This is the outer body of a low-voltage toy plug that presses onto 2 x 2 studs, 4.8 mm wide, 1.7 mm high and 8 mm apart, and offers the same four studs on top at a multiple of 3.2 mm. From the middle of its underside, a base enters from below with barbs 1.8 mm wide at y = ±4 that reach x = ±6.74 between z = 2.0 and 3.2; two 0.2 mm contacts lay tabs round 100° of each top stud from z = 5.5 to 7.8, and each has a spring foot, 1.9 mm wide, whose tip swings out to 7.05 mm from the middle. A twin lead with 1 mm cores leaves toward +x at z = 4.2, over a tongue of the base that stands in the end wall up to z = 3.85; the contacts' teeth pierce the cores inside, and the lead will be tugged, children part plugs by hand with up to 7 N a stud, and 300,000 are needed a year.

Two plates of height, 6.4 mm, are the least that hold lead, contacts and stud room. The outside is 15.8 mm square, 0.1 mm inside the grid on each face.

The end walls are 1.51 mm thick, which gives 0.01 mm of interference with the studs below. The side walls are 1 mm and have a small pocket that leaves 0.1 mm behind each sprung foot.

Windows 0.7 mm wide run through the 1 mm roof into the studs' flanks, so the tabs can slide up and lie flush. Two tabs reach round to an end wall, and over barb windows only 2 mm high they wouldn't pass: draft brings that wall to x = 6.35 at the roof, the flank is cut back to 6.2, and 0.15 mm would be left for a 0.2 mm tab. So the barb windows are 3.45 mm high and run up to the roof at z = 5.4, which opens the wall there. Two pads back the contacts' roots.

Barb windows, 2.4 x 3.45 mm, pierce both ends. The lead's slot is open below and ends at z = 4.55, where its roof can press on the cores.

ABS keeps the stud fit. The cavity forms the tab windows, the core forms the slot, and two slides form the barb windows.

CAD program (FreeCAD, mm):

```python
"""Plug shell."""

import math

import FreeCAD as App
import Part
from FreeCAD import Vector

PITCH = 8
PLATE_H = 3.2
SIDE_GAP = 0.1  # off each side face
STUD_D = 4.8
STUD_H = 1.7
SOCKET_H = 2  # depth of the room that takes the studs
GRIP = 0.01  # interference on each face that touches a stud: 4 to 7 N a stud, so that a child parts the bricks
SLIP_GAP = 0.05  # under the base's barbs
EDGE_R = 0.15
LEAD_IN = 0.3
DRAFT = 0.6
SOCKET_WALL = (PITCH - STUD_D) / 2 - SIDE_GAP + GRIP
CASE_ROOF = 1
PLUG_H = 2 * PLATE_H
PLUG_ROOF_Z = 5.4  # underside
PLUG_FLOOR = (SOCKET_H, 3.2)  # underside and top of the base's plate
PLUG_ROOM_X = PITCH - SIDE_GAP - SOCKET_WALL  # from the middle, at the underside
PLUG_ROOM_Y = 6.9
PLUG_POCKET = (7.15, 2.3, 1)  # from the middle, wide, high: leaves 0.1 behind the tip of a sprung foot
PLUG_WINDOW = (2.4, 3.45)  # two in each end take the base's barbs, and reach the roof so that the contacts' tabs pass the wall
LEAD_Z = 4.2
LEAD_GAP = 0.7  # shell and base pinch the lead to this, so that a pull spares the teeth
LEAD_SLOT = 2.6
LEAD_SLOT_DRAFT = 2
STRIP_T = 0.2
STRIP_BACK_Y = (PITCH + STUD_D) / 2  # a tab's face is flush with its stud
FOOT_X = (2.7, 4.6)
ARM_ROOT_X = -0.4  # left of this, shell and base clamp the strip
TAB_NECK = 0.9
TAB_WINDOW = (0.7, 107)  # wide, degrees round the stud
Z_AXIS = Vector(0, 0, 1)


def span(studs):
    return studs * PITCH - 2 * SIDE_GAP


def drafted(length, width, height, z=0):
    """A block centred on the z axis that narrows upwards by the draft."""
    wires = []
    for rise in (0, height):
        inset = rise * math.tan(math.radians(DRAFT))
        x, y = length / 2 - inset, width / 2 - inset
        corners = [(-x, -y), (x, -y), (x, y), (-x, y), (-x, -y)]
        wires.append(Part.makePolygon([Vector(px, py, z + rise) for px, py in corners]))
    return Part.makeLoft(wires, True, True)


def block(nx, ny, height):
    """The outside of a brick or plate, with draft and broken edges."""
    outside = drafted(span(nx), span(ny), height)
    return outside.makeFillet(EDGE_R, [e for e in outside.Edges if e.CenterOfMass.z > height / 4])


def stud():
    knob = Part.makeCylinder(STUD_D / 2, STUD_H)
    return knob.makeChamfer(LEAD_IN, [e for e in knob.Edges if e.CenterOfMass.z > 0.9 * STUD_H])


def round_stud(width, low, high, wrap):
    """A piece of a ring that lies in the flank of a stud at the origin, from -y round to -x."""
    inner = STUD_D / 2 - STRIP_T
    base = Vector(0, 0, low)
    ring = Part.makeCylinder(inner + width, high - low, base, Z_AXIS, wrap)
    ring = ring.cut(Part.makeCylinder(inner, high - low, base))
    return ring.rotated(Vector(0, 0, 0), Z_AXIS, 270 - wrap)


def both_ways(shape):
    """The shape and its copy, half a turn round z."""
    return [shape.rotated(Vector(0, 0, 0), Z_AXIS, angle) for angle in (0, 180)]


low = PLUG_FLOOR[0]
wide, wrap = TAB_WINDOW
pocket_y, pocket_w, pocket_h = PLUG_POCKET

# through the roof and into a stud's flank, for a tab and its neck
window = round_stud(wide, PLUG_ROOF_Z, 2 * PLUG_H, wrap)
neck = Part.makeBox(TAB_NECK + SIDE_GAP, wide, PLUG_H, Vector(0, STRIP_T - STUD_D / 2 - wide, PLUG_ROOF_Z))
window = window.fuse(neck).removeSplitter()

centres = [(x, y) for x in (-PITCH / 2, PITCH / 2) for y in (-PITCH / 2, PITCH / 2)]
piece = block(2, 2, PLUG_H)
piece = piece.fuse([stud().translated(Vector(x, y, PLUG_H)) for x, y in centres]).removeSplitter()

piece = piece.cut(Part.makeBox(2 * PLUG_ROOM_X, 2 * PLUG_ROOM_Y, low, Vector(-PLUG_ROOM_X, -PLUG_ROOM_Y, 0)))
piece = piece.cut(drafted(2 * PLUG_ROOM_X, 2 * PLUG_ROOM_Y, PLUG_ROOF_Z - low, low))

pocket = Part.makeBox(pocket_w, CASE_ROOF, pocket_h, Vector(sum(FOOT_X) / 2 - pocket_w / 2, -pocket_y, 0))
piece = piece.cut(both_ways(pocket))

# a pad backs the root of each contact
pad = Part.makeBox(
    PITCH / 2 + ARM_ROOT_X, CASE_ROOF, PLUG_ROOF_Z - low, Vector(-PITCH / 2, -STRIP_BACK_Y - CASE_ROOF, low)
)
piece = piece.fuse(both_ways(pad)).removeSplitter()

for x in (-PITCH / 2, PITCH / 2):
    piece = piece.cut(both_ways(window.translated(Vector(x, -PITCH / 2, 0))))

# way for the lead
slot_h = LEAD_Z + LEAD_GAP / 2
slot_y = LEAD_SLOT / 2
slot_top_y = slot_y - slot_h * math.tan(math.radians(LEAD_SLOT_DRAFT))
slot = Part.makePolygon([
    Vector(0, -slot_y, 0),
    Vector(0, slot_y, 0),
    Vector(0, slot_top_y, slot_h),
    Vector(0, -slot_top_y, slot_h),
    Vector(0, -slot_y, 0),
])
piece = piece.cut(Part.Face(slot).extrude(Vector(PITCH, 0, 0)))

window_w, window_h = PLUG_WINDOW
for y in (-PITCH / 2, PITCH / 2):
    piece = piece.cut(Part.makeBox(2 * PITCH, window_w, window_h, Vector(-PITCH, y - window_w / 2, low - SLIP_GAP)))

result = piece.removeSplitter()
Part.show(result)
```
